- Needed: a horizontal arm that holds a flat catch ring out from the column of a counter balance. When that side is the heavier one, a hanging weight lands on the ring.
- Datum: the column's axis, at the height of the arm's own axis.
- Column: mild steel, 20 mm across. It has a blind round socket 16.25 mm wide, whose flat floor is 4 mm from the datum.
- Ring: mild steel, 70 mm outside, 42 mm bore, 4 mm thick. Its centre is 175 mm out and its underside 1 mm below the datum. The bore must stay clear, because the weight's cone moves through it.
- Both joints are permanent.
- Load: 17.5 N downward at the ring's centre.
- Quantity: 2,000 a year, for dry indoor use.

Two permanent joints to mild steel call for a weldable arm, so it is S235 rod, 10 mm across. One end is upset and the other milled.

The upset root is 16 mm across and 6 mm long. It fills the socket to the column's surface with 0.125 mm of play all round, then blends down to the rod over 5 mm.

The arm ends 154 mm from the column's axis, level with the nearest point of the ring's bore, so nothing projects into it. From 140 mm outward the top is milled away to 1 mm below the axis. The ring lies on this 14 mm long step, which sets its height for welding.

The step is the weakest section, with 4 mm of the rod left. The load acts 35 mm beyond its start: 17.5 × 35 / 14.0 = 44 MPa, far below the yield of mild steel.

The part in FreeCAD (millimetres):

```python
"""Upper arm. The catch ring, here called the rest, lies on a step at its outer end."""

import math

import FreeCAD as App
import Part
from FreeCAD import Vector

ARM = 175  # column's axis to the ring's centre
ROD_D, UPPER_Z = 10, 258
ROOT_D, ROOT_L, BLEND_L = 16, 6, 5  # the upset root and its blend down to the rod
SOCKET_FLOOR = 4
REST_D = 70
REST_BORE = 42
REST_Z = 257
UPPER_ARM_L = ARM - REST_BORE / 2


def arm_side(length):
    """An arm's outline along its axis, from the floor of its socket outward."""
    rod_end = Vector(length, ROD_D / 2, 0)
    blend_start = Vector(SOCKET_FLOOR + ROOT_L + BLEND_L, ROD_D / 2, 0)
    blend_end = Vector(SOCKET_FLOOR + ROOT_L, ROOT_D / 2, 0)

    # the blend is an arc tangent to the rod
    rise = (ROOT_D - ROD_D) / 2
    radius = (BLEND_L**2 + rise**2) / (2 * rise)
    half = math.atan2(rise, BLEND_L)
    blend_mid = blend_start + Vector(-radius * math.sin(half), radius * (1 - math.cos(half)), 0)

    outer = Part.makePolygon([Vector(length, 0, 0), rod_end, blend_start])
    blend = Part.Arc(blend_start, blend_mid, blend_end).toShape()
    root = Part.makePolygon([
        blend_end,
        Vector(SOCKET_FLOOR, ROOT_D / 2, 0),
        Vector(SOCKET_FLOOR, 0, 0),
        Vector(length, 0, 0),
    ])
    return Part.Face(Part.Wire(outer.Edges + [blend] + root.Edges))


def arm_blank(length):
    return arm_side(length).revolve(Vector(0, 0, 0), Vector(1, 0, 0), 360)


# twice the rod's width, so that the sides stay clear of the rod
step = Part.makeBox(
    REST_D, 2 * ROD_D, ROD_D,
    Vector(ARM - REST_D / 2, -ROD_D, REST_Z - UPPER_Z),
)
arm = arm_blank(UPPER_ARM_L).cut(step)

result = arm
Part.show(result)
```
